- Holds the small gear motor that lifts a delivery robot's cargo door, on the robot's flat roof plate.
- Motor: 37 mm gearbox, its face upright. The output shaft lies level, 24 mm above the roof, in a 12 mm round collar. The gearbox's middle lies 7 mm above the shaft. Three M3 threads, only 3 mm deep, sit on a 31 mm circle about that middle, one of them at the top.
- Belt: an endless toothed belt, 18 mm in front of the gearbox face, runs level to a shaft 70 mm away. It pulls with 43 N, and its tension must be adjustable.
- Roof: two M3 threads, 22 mm apart along the belt, 23 mm in front of the gearbox face.
- Dry, under a cover. 3,000 a year.

An upright face on a flat roof is an angle: 3 mm DC01, cut by laser, bent once and zinc plated. The wall is 44 mm wide and 54 mm high, which leaves metal round the top screw, 46.5 mm above the roof. A 12.5 mm hole clears the collar, and three 3.4 mm holes take the motor's screws.

The foot points forward under the belt, so its screws lie where the roof's threads are. Their holes are slots that let the bracket move 4 mm along the belt. The motor is pulled back until the belt is tight, then clamped; no idler is needed.

The belt pulls along the wall, its stiff direction. It also twists the wall, by 43 × 16.5 = 710 N mm. On a 44 x 3 mm section that is 710 / (44 × 3² / 3) = 5 MPa, so stiffness and thickness are ample.

The part in CadQuery (millimetres):

```python
"""Motor bracket. The slots in its foot tighten the short belt."""

import math
import cadquery as cq

CLEAR = {3: 3.4, 4: 4.5, 5: 5.5, 6: 6.6, 8: 9, 10: 11}  # clearance holes by thread
WAIST_Z = 245
PLATE_T = 4
FLOOR_TOP = WAIST_Z + PLATE_T
UPRIGHT_L = 600
ROOF_Z = FLOOR_TOP + UPRIGHT_L
ROOF_T = 3
ROOF_TOP = ROOF_Z + ROOF_T
SHAFT_Z = 876
MOTOR_OFF = 7
MOTOR_RING = 31
MOTOR_SCREWS = [(MOTOR_RING / 2 * math.sin(a), MOTOR_OFF + MOTOR_RING / 2 * math.cos(a)) for a in map(math.radians, (0, 120, 240))]
BRACKET_T, BRACKET_FOOT, FOOT_PITCH = 3, 20, 22  # the foot's screws, from the wall and apart


def angle_bracket(width, high, slot):
    """A wall behind y = 0 on a foot that points to +y."""
    t = BRACKET_T  # also the inside radius of the bend
    foot_end = BRACKET_FOOT + 8
    return (
        cq.Workplane("YZ")
        .moveTo(foot_end, 0)
        .lineTo(t, 0)
        .tangentArcPoint((-t, 2 * t), relative=False)
        .lineTo(-t, high)
        .lineTo(0, high)
        .lineTo(0, 2 * t)
        .tangentArcPoint((t, t), relative=False)
        .lineTo(foot_end, t)
        .close()
        .extrude(width / 2, both=True)
        .edges("|Y and >Z")
        .fillet(8)
        .cut(
            cq.Workplane("XY")
            .pushPoints([(-FOOT_PITCH / 2, BRACKET_FOOT), (FOOT_PITCH / 2, BRACKET_FOOT)])
            .slot2D(slot + CLEAR[3], CLEAR[3])
            .extrude(t)
        )
    )


SHAFT_H = SHAFT_Z - ROOF_TOP

wall_holes = (
    cq.Workplane("XZ", origin=(0, 1, SHAFT_H))
    .circle(12.5 / 2)
    .extrude(10)
    .pushPoints(MOTOR_SCREWS)
    .circle(CLEAR[3] / 2)
    .extrude(10)
)

result = angle_bracket(44, SHAFT_H + 30, 4).cut(wall_holes)
```
